- Sleeves the wiring between a prosthetic hand and its wristband while the wrist bends.
- The ends are two stiff oval collars, 30 × 8 mm outside, which face each other with 42 mm between their mouths. Each stands out at least 5.5 mm from its housing and has a barb, 0.7 mm high, 3 mm back from its mouth.
- The sleeve runs 32 mm behind the wrist's axis. The wrist bends 40° each way, so the sleeve must close by 24.4 mm and draw out by 22 mm; a tether inside goes taut at 37 mm.
- Inside lie fourteen thin leads, stacked 1.8 mm thick, which must not be pinched.
- It should push back as little as possible, and rubs on a sleeve and on sweating skin.
- 100 a year.

More than half of the free length has to vanish when the wrist goes back, so the folds must be many and thin. I use ten, at 4.2 mm pitch, with a 0.55 mm silicone wall. Shut, each takes about 1.35 mm, or 13.5 mm in all. The sleeve therefore closes by 28.5 mm, where 24.4 is asked.

The folds run from 1.8 mm outside the collar's outline to 2.2 mm inside it. Their wall measures about 100 mm unfolded, so at the tether's limit of 79 mm it is still not stretched. The roots leave 2.5 mm for the 1.8 mm stack of leads.

A 5 mm cuff at each end has a groove that snaps over the barb, so no clamp is needed.

It is pressed round a ribbed mandrel and stripped off. The inner roots, 52 mm round, then pass over ribs 77 mm round, a stretch of 48%, which soft silicone takes. Life at full stroke still needs a bench test.

The part in build123d (millimetres):

```python
"""Bellows."""

from build123d import *

COLLAR = (8, 30)
COLLAR_BARB = 0.7
BELLOWS_LENGTH, BELLOWS_CUFF, BELLOWS_FOLDS, BELLOWS_CREST = 52, 5, 10, 1.8  # it spans from the shell to the housing
BELLOWS_ROOT, BELLOWS_WALL, FOLD_TIP, FOLD_GAP = -2.2, 0.55, 1.2, 0.4  # the folds draw out 37 mm and close up 28


def both(half):
    return -half, half


def bellows_form(inside):
    """The outside of the bellows, or the room in it: swell is how far a section stands out from the collar."""
    pitch = (BELLOWS_LENGTH - 2 * BELLOWS_CUFF) / BELLOWS_FOLDS
    if inside:
        root, crest, root_flat, crest_flat = BELLOWS_ROOT - BELLOWS_WALL, BELLOWS_CREST - BELLOWS_WALL, FOLD_TIP, FOLD_GAP
        cuff = [(0, 0), (BELLOWS_CUFF - 3.1, 0), (BELLOWS_CUFF - 3, COLLAR_BARB), (BELLOWS_CUFF - 1, 0), (BELLOWS_CUFF + 0.5, 0)]
    else:
        root, crest, root_flat, crest_flat = BELLOWS_ROOT, BELLOWS_CREST, FOLD_GAP, FOLD_TIP
        cuff = [(0, 1), (0.8, crest), (BELLOWS_CUFF + crest_flat / 2, crest)]
    fold = [*((pitch / 2 + z, root) for z in both(root_flat / 2)), *((pitch + z, crest) for z in both(crest_flat / 2))]
    folds = [(BELLOWS_CUFF + k * pitch + at, swell) for k in range(BELLOWS_FOLDS) for at, swell in fold][:-2]
    with BuildPart() as form:
        for z, swell in cuff + folds + [(BELLOWS_LENGTH - z, swell) for z, swell in cuff[::-1]]:
            with BuildSketch(Plane.XY.offset(z)):
                SlotOverall(COLLAR[1] + 2 * swell, COLLAR[0] + 2 * swell, rotation=90)
        loft(ruled=True)
    return form.part


with BuildPart() as bellows:
    add(bellows_form(inside=False))
    add(bellows_form(inside=True), mode=Mode.SUBTRACT)

result = bellows.part
```
